Background: this is the floor of a lift arm's nose, through which the hoisting rope leaves. The rope's drop line is the datum, with x positive outward.

Requirements:
- Join two upright side plates, each 5 mm thick with 50 mm between them, which stand on it from the end of the arm's tube at x = -105 to x = 25.
- Hold a plastic wear ring round the 4.8 mm rope at x = 0. The ring has an 11.9 mm shank and a shoulder below, and a circlip above sits for a grip of 8.1 mm.
- Carry a cable clip underneath at x = -92, by one M5 x 20 screw through the clip's 13 mm height.
- Take a side push of about 0.5 kN at the ring when the rope leans.
- Survive indoor use; 80 are made a year.

The wear ring settles the thickness: with a grip of 8.1 mm, an 8 mm plate leaves it 0.1 mm of play. A plain plate would not ensure that: rolled plate can come about 0.3 mm over its 8 mm, and paint adds to it, so the circlip could miss its groove by 0.2 mm or more. A 20 mm spot face round the ring hole, cut from below, therefore leaves 7.8 mm, give or take 0.2, and gives the ring 0.1 to 0.5 mm of play. The hole and both faces over that width, which takes in the ring's 17 mm shoulder and the circlip, are masked from the paint and greased instead. A plate rolled thinner than 7.8 mm needs no cut: at 7.7 mm the play is 0.4 mm. The same 8 mm gives the clip's screw its thread, as 20 - 13 = 7 mm of it reaches into the plate. No nut is needed inside the nose, where a spanner would hardly go.

I cut it from S235 by laser, 130 mm long to match the side plates' standing length. It is 70 mm wide, while the side plates measure 60 over their outsides. The 5 mm left on each side is a ledge for the fillet weld.

Heat would pull accurate holes out of place, so the 12 mm ring hole and the M5 thread are drilled from below in a jig after welding. The ring hole is reamed, because the ring must slide in and still sit square. The spot face is cut in the same jig, which bears on the plate's upper face between the side plates, so that the depth stop sets the thickness left. The corners are rounded by 5 mm.

The part in FreeCAD (millimetres):

```python
"""Tip plate."""

import FreeCAD as App
import Part
from FreeCAD import Vector

CHEEK_T = 5
JIB_W = 50
TIP_FRONT = 25
TIP_PLATE_T = 8
TIP_PLATE_BACK = -105
TIP_CLIP = -92
WEAR_D = 12
RING_FACE_D, RING_FACE_T = 20, 7.8  # spot face under the wear ring, and the thickness it leaves, +-0.2; no paint here on either face
UP = Vector(0, 0, 1)


def rod(at, along, d, length):
    return Part.makeCylinder(d / 2, length, at, along)


TIP_PLATE_HOLES = [rod(Vector(0, 0, 0), UP, WEAR_D, TIP_PLATE_T),
                   rod(Vector(0, 0, 0), UP, RING_FACE_D, TIP_PLATE_T - RING_FACE_T),
                   rod(Vector(TIP_CLIP, 0, 0), UP, 5, TIP_PLATE_T)]


def make_tip_plate():
    width = JIB_W + 2 * CHEEK_T + 10
    plate = Part.makeBox(TIP_FRONT - TIP_PLATE_BACK, width, TIP_PLATE_T, Vector(TIP_PLATE_BACK, -width / 2, 0))
    corners = [e for e in plate.Edges if e.BoundBox.ZLength > TIP_PLATE_T / 2]
    plate = plate.makeFillet(5, corners)
    for hole in TIP_PLATE_HOLES:
        plate = plate.cut(hole)
    return plate.removeSplitter()


result = make_tip_plate()
Part.show(result)
```
